In a window cleaning robot one cover closes two gear rooms and the air duct between them. Its edge must be airtight on the chassis.

- Datum: body's middle; z = 0 at the floor of the chassis groove.
- The cover's outline has these corners (x,y,radius, mm): (18,33,6) (36,51,6) (57.2,51,4) (57.2,98,8) (51,113,5) (45.5,119.4,5) (33.5,128.5,6) (−11,127,14) (−33,105,6) (−33,48,6) (−18,33,6), then the same turned half round.
- The cover's foot is flat from 1.8 inside to 1.8 outside this line, at z = 1.4. Screw posts fix that height.
- The groove is 0.4 deep and 0.15 wider than the foot on each side.
- Hold 2,800 Pa of vacuum, in damp air.
- Motor leads leave over it at (42.5,51) and (−42.5,−51), through seals that press on it.
- 60,000 a year.

The vacuum is small, but the joint is long and lies between two large mouldings that are never quite flat. A soft, thick strip suits it better than a thin, firm one. I take closed-cell EVA foam, which neither passes air nor soaks up water.

At 2 mm thick it is squeezed to 1.4, or 30%. That leaves 0.6 mm to follow warp before the joint opens. The posts stop the cover, so the screws cannot crush it further.

The strip is 3.6 mm wide, the full width of the foot, and lies in the groove with 0.15 mm to spare on each side. It is one closed loop without joints, cut flat on a steel-rule die. It runs on unbroken under the motor leads, so their seals have something soft to press on.

The model, in CadQuery:

```python
"""Cover gasket."""

import cadquery as cq

THIN = 1.8  # covers and housings
LOBE_Y = 75
COVER_HALF = [(18, -42, 6), (36, -24, 6), (57.2, -24, 4), (57.2, 23, 8), (51, 38, 5), (45.5, 44.4, 5), (33.5, 53.5, 6), (-11, 52, 14), (-33, 30, 6), (-33, -27, 6), (-18, -42, 6)]
FLANGE_W = 1.8
GASKET_T = 2


def polygon(points):
    """A closed wire through points (a, b, radius), rounded at each corner."""
    wire = cq.Wire.makePolygon([(a, b, 0) for a, b, _ in points], close=True)
    for a, b, radius in points:
        corner = cq.Workplane(obj=wire).vertices(cq.NearestToPointSelector((a, b, 0)))
        wire = wire.fillet2D(radius, corner.vals())
    return wire


def cover_outline(grow):
    """The gear room of both drives and the duct between them."""
    half = [(x, y + LOBE_Y, r) for x, y, r in COVER_HALF]
    outline = polygon(half + [(-x, -y, r) for x, y, r in half])
    return cq.Workplane("XY").add(outline).toPending().offset2D(grow)


def make_cover_gasket():
    inside = cover_outline(-THIN).extrude(GASKET_T)
    return cover_outline(FLANGE_W).extrude(GASKET_T).cut(inside)


result = make_cover_gasket()
```
